- What a technician grips to unlatch and withdraw a transceiver plug. Lengths run back from the plug's rear face, heights from the cable's axis.
- Joins two steel tails, 0.4 thick and 5 high, centred on the axis and 8.43 to each side. They end at 9.2 and have 1.6 mm holes at 4.2 and 7.2.
- Pull: 90 N. Travel: 2.5 mm back, returned by springs.
- Between the tails a cable boot runs out to 35.2, tapering from 6.6 to 4.3 across; then a 3.0 mm cable goes straight on.
- Neighbouring plugs stand at 19 mm pitch, so fingers can't reach beside them.
- Room: 60 long, from 6.5 below the axis to 5.7 above.
- Indoor air, up to 70 °C at the plug; must flex aside without breaking.
- 100,000 a year.

The grip must sit behind the crowd of plugs and still bend out of the way, so the tab is a flexible TPU of Shore 60 D, moulded straight over the steel tails. Plastic through the four holes locks it: at 90 N it shears on 16 mm², or 5.6 MPa.

At 18.6 mm wide it leaves 0.4 mm to the next tab. The front blocks are 6.6 mm tall and cover the tails by about 0.5 mm or more on each face. Behind them two rails, 1.7 x 2.2 mm, pass the boot and carry 45 N each at about 12 MPa.

The rails meet in a flat pad 1.2 mm thick, waisted to about 13 mm, under the cable. A lip at its end stops fingers slipping, yet clears a straight cable by 0.45 mm. Below the tails' middle the front face leans 4 degrees, so the mould's halves can shut along it.

The model, in CadQuery:

```python
"""Pull tab.

x runs toward the plug from the tab's front face, 1.3 behind the plug's rear face; z runs up from its underside, 3.45 below the cable's axis.
The tails are first drawn from the plug's own origin, 67.8 ahead of its rear face and 4.25 below the axis, then moved by -TAB_AT.
"""

import math
import cadquery as cq

WIDTH, HEIGHT, LENGTH = 18.35, 8.5, 72
SIDE, AXIS = WIDTH / 2, HEIGHT / 2
TIP = 4.2
REAR = TIP - LENGTH
EDGE_R = 0.3
FIT = 0.05
PLAY = 0.1
LEAN = 0.15
STRIP = 0.4
BEND_R = 0.4
ARM_H, TAIL_END, TAIL_SET = 5, -77, 0.55
ARM_Y = SIDE - STRIP / 2
ARM_LOW = AXIS - ARM_H / 2
KEY_HOLE, KEY_HOLES = 1.6, (-72, -75)  # the tab is moulded through these
TAB_AT, TAB_END, TAB_HALF, TAB_DRAFT = cq.Vector(REAR - 1.3, 0, 0.8), -48.5, 9.3, 1
RAIL_T, RAIL_H, GRIP_H, PAD_T, LIP_H, LIP_W = 1.7, 2.2, 6.6, 1.2, 0.3, 1.2
GRIP_END, RAIL_START, RAIL_END, WINDOW_END, WINDOW_R = -12.5, -16.5, -29.5, -34.2, 6.5
WAIST_X, WAIST_HALF, END_HALF = -41.5, 6, 7.8
TAB_PARTING, TAB_SHUT = AXIS - TAB_AT.z, 4  # below the tails' middle the front face leans with the mould's shut-off


def outline(points, *corners):
    """A polygon through points, with some corners rounded, each given by its x and radius."""
    sketch = cq.Sketch().polygon([*points, points[0]])
    for x, radius in corners:
        near = cq.selectors.BoxSelector((x - FIT, -WIDTH, -1), (x + FIT, WIDTH, 1))
        sketch = sketch.reset().vertices(near).fillet(radius)
    return sketch.reset()


def mirrored(half):
    return [*half, *((u, -v) for u, v in reversed(half))]


def make_tails():
    """The rear ends of the latch slider's two arms, which the tab is moulded round."""
    half, tail_y = STRIP / 2, ARM_Y - TAIL_SET
    bend_x, end_x = REAR - 1.5, REAR - 0.5
    angle = math.atan2(TAIL_SET, end_x - bend_x)
    shift = half * math.tan(angle / 2)
    du, dv = half * math.sin(angle), half * math.cos(angle)
    section = outline(
        [(TAIL_END, tail_y - half), (bend_x + shift, tail_y - half), (end_x + du, ARM_Y - dv),
         (end_x - du, ARM_Y + dv), (bend_x - shift, tail_y + half), (TAIL_END, tail_y + half)],
        (bend_x + shift, BEND_R + STRIP), (bend_x - shift, BEND_R))
    holes = (
        cq.Workplane("XZ")
        .pushPoints([(x, AXIS) for x in KEY_HOLES])
        .circle(KEY_HOLE / 2)
        .extrude(-SIDE)
    )
    return (
        cq.Workplane("XY", origin=(0, 0, ARM_LOW))
        .placeSketch(section)
        .extrude(ARM_H)
        .edges("|Y and <X")
        .fillet(STRIP / 2)
        .cut(holes)
        .mirror("XZ", union=True)
    )


def is_upper_rim(edge):
    box, x = edge.BoundingBox(), edge.Center().x
    return box.zmin > PAD_T - PLAY and x < -2 * LEAN and (box.xlen > FIT or x < TAB_END + LEAN)


inner, pad, lip = TAB_HALF - RAIL_T, WINDOW_END + 1, TAB_END + LIP_W
foot = -TAB_PARTING * math.tan(math.radians(TAB_SHUT))

# Two rails round the boot, and a waisted finger pad
plan = outline(
    mirrored([(WINDOW_END, inner), (1, inner), (1, TAB_HALF), (RAIL_END, TAB_HALF),
              (WAIST_X, WAIST_HALF), (TAB_END, END_HALF)]),
    (RAIL_END, 15), (WAIST_X, 12), (TAB_END, 1.2), (WINDOW_END, WINDOW_R))
tab = cq.Workplane("XY").placeSketch(plan).extrude(GRIP_H + 1, taper=TAB_DRAFT)

# Tall grips fall to the slim rails and the flat pad, which ends in a lip
side = outline(
    [(foot, 0), (0, TAB_PARTING), (-LEAN, GRIP_H), (GRIP_END, GRIP_H), (RAIL_START, RAIL_H), (RAIL_END, RAIL_H), (pad, PAD_T),
     (lip + 1, PAD_T), (lip, PAD_T + LIP_H), (TAB_END - 1, PAD_T + LIP_H), (TAB_END - 1, 0)],
    (GRIP_END, 2), (RAIL_START, 7), (RAIL_END, 10), (pad, 10), (lip + 1, 1), (lip, 1))
tab = tab.intersect(cq.Workplane("XZ").placeSketch(side).extrude(TAB_HALF + 1, both=True))
tab = tab.edges().filter(is_upper_rim).fillet(EDGE_R)

result = tab.cut(make_tails().translate(-TAB_AT))
```
